Please design the cap that keeps a fibre module's optics clean until installation. It is pulled out by hand and can be put back. Annual quantity: 300,000.

Datum: the module's front face, 12.3 mm wide. Two ports lie 3.125 mm to each side of its centre. They are 4.89 mm square at the face and narrow to 4.69 mm at 11.65 mm depth. Windows in their roofs let dust in from above. In each port an optical barrel, 2.9 mm in diameter, begins 8.65 mm deep.

The module's release handle, 12.4 mm wide inside, swings down across the front; the cap must block it. Ahead of the face there is room for 14 mm in length and 14.25 mm in width.

Dust can enter through the roof windows, so closing the mouths isn't enough; each barrel gets its own cap. The plug is one EPDM rubber moulding. Round caps 4.5 in diameter reach 10.5 deep, and their 2.7 bores cover the first 1.85 of the barrels. Two pins on a slide form the bores. Bores equal to the barrels' 2.9 wouldn't squeeze them: one moulded 0.1 large would leave a gap of 0.05 all round, which lets dust in. At 2.7, even then the rubber is stretched by 0.1. A 2.7 bore stretched to 2.9 swells its cap from 4.5 to about 4.62, which still clears the port's 4.69.

Behind the flange, 4.7 square prongs enter the ports. Beads on their sides measure 5.15 across, 0.26 more than the port's mouth, and the rubber gives to grip.

The handle can't pass the grip, which is 13.6 wide against the 12.4 opening. The grip ends 7.2 ahead of the face, and both its faces are dished 0.8 deep for finger and thumb.

CAD program (CadQuery, mm):

```python
"""Dust plug. Rubber plug: a dished grip, a flange, and two prongs that grip the bays and cap the barrels."""

import cadquery as cq

PORT_PITCH = 6.25
BARREL_D = 2.9
BORE_SQUEEZE = 0.2  # the caps' bores are so much smaller than the barrels, and grip them
PLUG_FLANGE, PLUG_NECK, PLUG_L = 1.0, 2.0, 7.2
PLUG_FLANGE_W, PLUG_NECK_W, GRIP_W = 12.0, 10.7, 13.6
SCOOP_X, SCOOP_R = -0.15, 4.65
PLUG_FLANGE_H, GRIP_T, SCOOP_DEPTH = 7.0, 3.6, 0.8
PRONG, PRONG_L, CAP_D, CAP_L, CAP_BORE = 4.7, 4.0, 4.5, 10.5, 5.0
BEAD_SPAN, BEAD_R = 5.15, 0.5  # over the two beads by which a prong grips its bay

grip = (
    cq.Workplane("XY", origin=(-PLUG_L, 0, 0))
    .box(PLUG_L - PLUG_NECK, GRIP_W, GRIP_T, centered=(False, True, True))
    .edges("|Z")
    .fillet(0.2)
)
neck = cq.Workplane("XY", origin=(-PLUG_NECK, 0, 0)).box(
    PLUG_NECK, PLUG_NECK_W, GRIP_T, centered=(False, True, True)
)
plug = grip.union(neck)

for z in (GRIP_T / 2, -GRIP_T / 2):
    scoop = (
        cq.Workplane("XY", origin=(SCOOP_X, 0, z))
        .circle(SCOOP_R)
        .extrude(SCOOP_DEPTH, both=True)
        .edges("%CIRCLE")
        .fillet(0.5)
    )
    plug = plug.cut(scoop)

flange = (
    cq.Workplane("YZ")
    .rect(PLUG_FLANGE_W, PLUG_FLANGE_H)
    .extrude(-PLUG_FLANGE)
    .edges("|X")
    .fillet(0.5)
)
prongs = (
    cq.Workplane("YZ")
    .rarray(PORT_PITCH, 1, 2, 1)
    .rect(PRONG, PRONG)
    .extrude(PRONG_L)
    .edges("|X")
    .fillet(0.8)
)
plug = plug.union(flange).union(prongs)

bead = (
    cq.Workplane("XY")
    .polyline([
        (0, 0),
        (0, BEAD_R),
        (PRONG_L - 1, BEAD_R),
        (PRONG_L - 1 + 0.8, BEAD_R / 2),
        (PRONG_L - 1 + 0.8, 0),
    ])
    .close()
    .revolve(360, (0, 0, 0), (1, 0, 0))
)
for port_y in (-PORT_PITCH / 2, PORT_PITCH / 2):
    for bead_y in (-(BEAD_SPAN / 2 - BEAD_R), BEAD_SPAN / 2 - BEAD_R):
        plug = plug.union(bead.translate((0, port_y + bead_y, 0)))

caps = cq.Workplane("YZ").rarray(PORT_PITCH, 1, 2, 1).circle(CAP_D / 2).extrude(CAP_L)
bores = (
    cq.Workplane("YZ", origin=(CAP_L, 0, 0))
    .rarray(PORT_PITCH, 1, 2, 1)
    .circle((BARREL_D - BORE_SQUEEZE) / 2)
    .extrude(-CAP_BORE)
)

result = plug.union(caps).cut(bores)
```
